The tubular arms of a spraying drone are faired with light skins. This one covers the upper half of an arm's inner length, next to the body.

Datum: the rotor axis; x along the arm's centreline toward the body, z up.
- The next skin ends at x = 765 mm, where the arm is 174 mm wide. The body's fairing begins at x = 1283 mm, where it is 240 mm wide. Both are 124 mm high, with a section fuller than an ellipse, and the skin must run flush into them.
- The lower half meets this one at mid-height.
- The arm's tube, 101.6 mm in diameter, must not be touched.
- A rib 8 mm thick stands on the tube at each end and is cut to suit the skin.
- It carries no flight load, but people grip the arm there.
- Sun, rain and spray mist. 120 a year.

Because the tube takes all the load, the skin only has to keep its shape in the hand and the weather. ASA stands up to sunlight and forms well, so I form a sheet over a raised tool, trim it and paint it.

The skin runs from x = 765.5 to 1280 mm. That leaves a 0.5 mm seam at one end and 3 mm at the other, so neither neighbour is pushed. The wall is 2.5 mm, which leaves 62 − 2.5 − 50.8 = 8.7 mm above the tube.

The sides lean in by 3°, so the part comes off its tool. Splitting the arm at mid-height makes this possible, since a whole sleeve could not be released. The lower edge stops 0.075 mm short of the middle, half of a 0.15 mm bond line. There are no holes. The bonding faces stay free of paint.

The skin is not yet flush with the body's fairing. The fairing's sides lack the 3° lean, so about 34 mm above mid-height they stand up to 1.4 mm proud of this skin. This skin needs its lean to leave the tool, so I have asked the fairing's designer to draw the fairing's end to this skin's section, with the same 3° above and below mid-height. That brings the fairing's sides in by up to 1.4 mm, leaves it 240 mm wide at mid-height, and lets the two run flush. Neither part should be made before the fairing's end is redrawn.

CAD program (CadQuery, mm):

```python
"""Upper inner skin."""

import math
import cadquery as cq

DRAFT = 3
BOND = 0.15
ARM_WIDTHS = [(70, 58), (110, 65), (168, 70), (260, 72), (400, 75), (600, 81), (765, 87), (1000, 99), (1150, 109), (1280, 120)]  # station, half width
OUTER_END = 765
ARM_TO = 1280
ARM_H, ARM_FULL, ARM_WALL, ARM_SEAM = 62, 3, 2.5, 0.5  # half height, fullness, wall and seam


def sin(degrees):
    return math.sin(math.radians(degrees))


def cos(degrees):
    return math.cos(math.radians(degrees))


def through(ts, vs):
    """The natural cubic spline through the values vs at ts, as a function."""
    n, h = len(ts), [b - a for a, b in zip(ts, ts[1:])]
    lead, rest, bow = [1.0] * n, [0.0] * n, [0.0] * n
    for i in range(1, n - 1):
        f = h[i - 1] / lead[i - 1] if i > 1 else 0
        lead[i] = 2 * (h[i - 1] + h[i]) - f * h[i - 1]
        rest[i] = 6 * ((vs[i + 1] - vs[i]) / h[i] - (vs[i] - vs[i - 1]) / h[i - 1]) - f * rest[i - 1]
    for i in range(n - 2, 0, -1):
        bow[i] = (rest[i] - h[i] * bow[i + 1]) / lead[i]

    def at(t):
        i = min(max(sum(s <= t for s in ts) - 1, 0), n - 2)
        a, b = (ts[i + 1] - t) / h[i], (t - ts[i]) / h[i]
        return a * vs[i] + b * vs[i + 1] + ((a ** 3 - a) * bow[i] + (b ** 3 - b) * bow[i + 1]) * h[i] ** 2 / 6
    return at


ARM_HALF = through(*zip(*ARM_WIDTHS))


def arm_point(x, turn, out=0):
    """A point (y, z) of an arm's upper half, moved outward by out; turn runs from 0 to 180."""
    def at(t):
        r = (abs(cos(t)) ** ARM_FULL + abs(sin(t)) ** ARM_FULL) ** (-1 / ARM_FULL)
        return cq.Vector((ARM_HALF(x) - ARM_H * r * sin(t) * sin(DRAFT)) * r * cos(t), ARM_H * r * sin(t), 0)
    p = at(turn) + (at(turn + 0.01) - at(turn)).normalized().cross(cq.Vector(0, 0, out))
    return p.x, p.y


def arm_section(x, out, skirt):
    points = [cq.Vector(x, *arm_point(x, turn, out)) for turn in range(0, 181, 10)]
    feet = [cq.Vector(x, p.y + math.copysign(sin(DRAFT), p.y) * (skirt + p.z), -skirt) for p in (points[0], points[-1])]
    return cq.Wire.assembleEdges([
        cq.Edge.makeLine(feet[0], points[0]),
        cq.Edge.makeSpline(points, parameters=list(range(19))),
        cq.Edge.makeLine(points[-1], feet[1]),
        cq.Edge.makeLine(feet[1], feet[0]),
    ])


def arm_body(start, end, out, skirt=1):
    count = round((end - start) / 20)
    sections = [arm_section(start + (end - start) * k / count, out, skirt - out / 20) for k in range(count + 1)]
    return cq.Workplane(obj=cq.Solid.makeLoft(sections))


start = OUTER_END + ARM_SEAM
end = ARM_TO

above_bond = cq.Workplane("XY", origin=(0, 0, BOND / 2)).box(3 * ARM_TO, ARM_TO, 2 * ARM_H, centered=(True, True, False))

result = (
    arm_body(start, end, 0)
    .cut(arm_body(start - 1, end + 1, -ARM_WALL))
    .intersect(above_bond)
)
```
